Spare breaker spaces in an electrical panel leave openings in the steel shield over live parts. Each must be closed so that no finger gets in, and opened again when a breaker is added.

- The opening is 57.5 x 15.5 mm in sheet 1.2 mm thick, with about 0.08 mm of coating on each surface.
- Openings follow each other at 19.05 mm pitch across their short side, and neighbouring ones may both be closed.
- The part goes in from the front by hand, without tools, and must hold against handling.
- Breaker faces in the next spaces stand forward of the shield.
- The air behind the shield is warmer than the room's 40 °C. The material must not feed a fire.
- 33,000 a year are needed.

A snap-in moulding closes the opening with no screw. Polycarbonate is tough, can flex at the catch and comes in a flame-retardant grade.

The face is 60.5 x 18.5 mm and laps the sheet by 1.5 mm all round. At 19.05 mm pitch two neighbours still clear each other by 0.55 mm. A thin rib behind the 1.5 mm face stiffens it against a pressing finger.

A leg near each end goes 11 mm in, and a springy arm comes back from its tip. The arm's barb stands 0.5 mm past the opening's edge and catches behind the sheet, with 0.3 mm to spare for the coating. Because the arm folds back, it is long enough to bend: 1.5 × 1.4 × 0.5/7.4² gives about 2% strain as it snaps in.

The mould parts along the middle of the narrow width. Seen that way the barbs are part of the outline, so the tool needs no slides.

The model, in CadQuery:

```python
"""Filler. Closes an empty space. Its ribbed face laps the deadfront all round; from each leg's tip a springy arm comes back and catches behind the sheet."""

import math

import cadquery as cq

DRAFT = 1
OVERLAP = 1  # by which a feature runs on into the next
DEADFRONT_T = 1.2
SPACE_L = 57.5
SPACE_W = 15.5
FILLER_T, FILLER_LAP, FILLER_LEG, FILLER_RIB_T = 1.5, 1.5, 11, 1
FILLER_ARM_T, FILLER_ARM_GAP = 1.2, 1
FILLER_BARB, FILLER_LAND = 0.5, 0.6
FILLER_PLAY, FILLER_CATCH_PLAY = 0.2, 0.3  # with room for the deadfront's coat


def span(x0, y0, x1, y1):
    return [(x0, y0), (x1, y0), (x1, y1), (x0, y1)]


def drafted(points, amount, angle=DRAFT):
    """A counterclockwise outline extruded up Z, narrowing as it goes."""
    inset = amount * math.tan(math.radians(angle))
    up = cq.Vector(0, 0, 1)
    root = [cq.Vector(x, y, 0) for x, y in points]
    inward = [up.cross(b - a).normalized() for a, b in zip(root, root[1:] + root[:1])]
    tip = []
    for i, p in enumerate(root):
        m, n = inward[i - 1], inward[i]
        tip.append(p + (m + n) * (inset / (1 + m.dot(n))) + up * amount)
    sides = [[root[i - 1], root[i], tip[i], tip[i - 1]] for i in range(len(root))]
    faces = [cq.Face.makeFromWires(cq.Wire.makePolygon(ring, close=True)) for ring in [root, tip] + sides]
    return cq.Workplane(obj=cq.Solid.makeSolid(cq.Shell.makeShell(faces)))


lip, barb, catch = SPACE_L / 2 - FILLER_PLAY, SPACE_L / 2 + FILLER_BARB, DEADFRONT_T + FILLER_CATCH_PLAY
arm, crotch = lip - FILLER_ARM_T, FILLER_LEG - FILLER_T
leg = arm - FILLER_ARM_GAP - FILLER_BARB - FILLER_ARM_T

face = drafted(
    span(-SPACE_L / 2 - FILLER_LAP, -FILLER_T, SPACE_L / 2 + FILLER_LAP, 0),
    SPACE_W / 2 + FILLER_LAP,
    DRAFT / 2,
)
legs = drafted(
    [(leg - FILLER_T, -OVERLAP), (leg, -OVERLAP), (leg, crotch), (leg + FILLER_ARM_GAP, crotch), (arm, FILLER_LEG / 2 - FILLER_ARM_T),
     (arm, FILLER_ARM_GAP), (lip, FILLER_ARM_GAP), (lip, catch), (barb, catch), (barb, catch + FILLER_LAND),
     (leg + 2 * FILLER_ARM_GAP, FILLER_LEG), (leg - FILLER_T, FILLER_LEG)],
    SPACE_W / 2 - FILLER_PLAY,
    DRAFT / 2,
).mirror("YZ", union=True)
rib = (
    cq.Workplane("XY")
    .polyline(span(OVERLAP - leg, -OVERLAP, leg - OVERLAP, FILLER_LEG / 2))
    .close()
    .extrude(FILLER_RIB_T / 2)
)
filler = face.union(legs).union(rib).mirror("XY", union=True)

result = filler
```
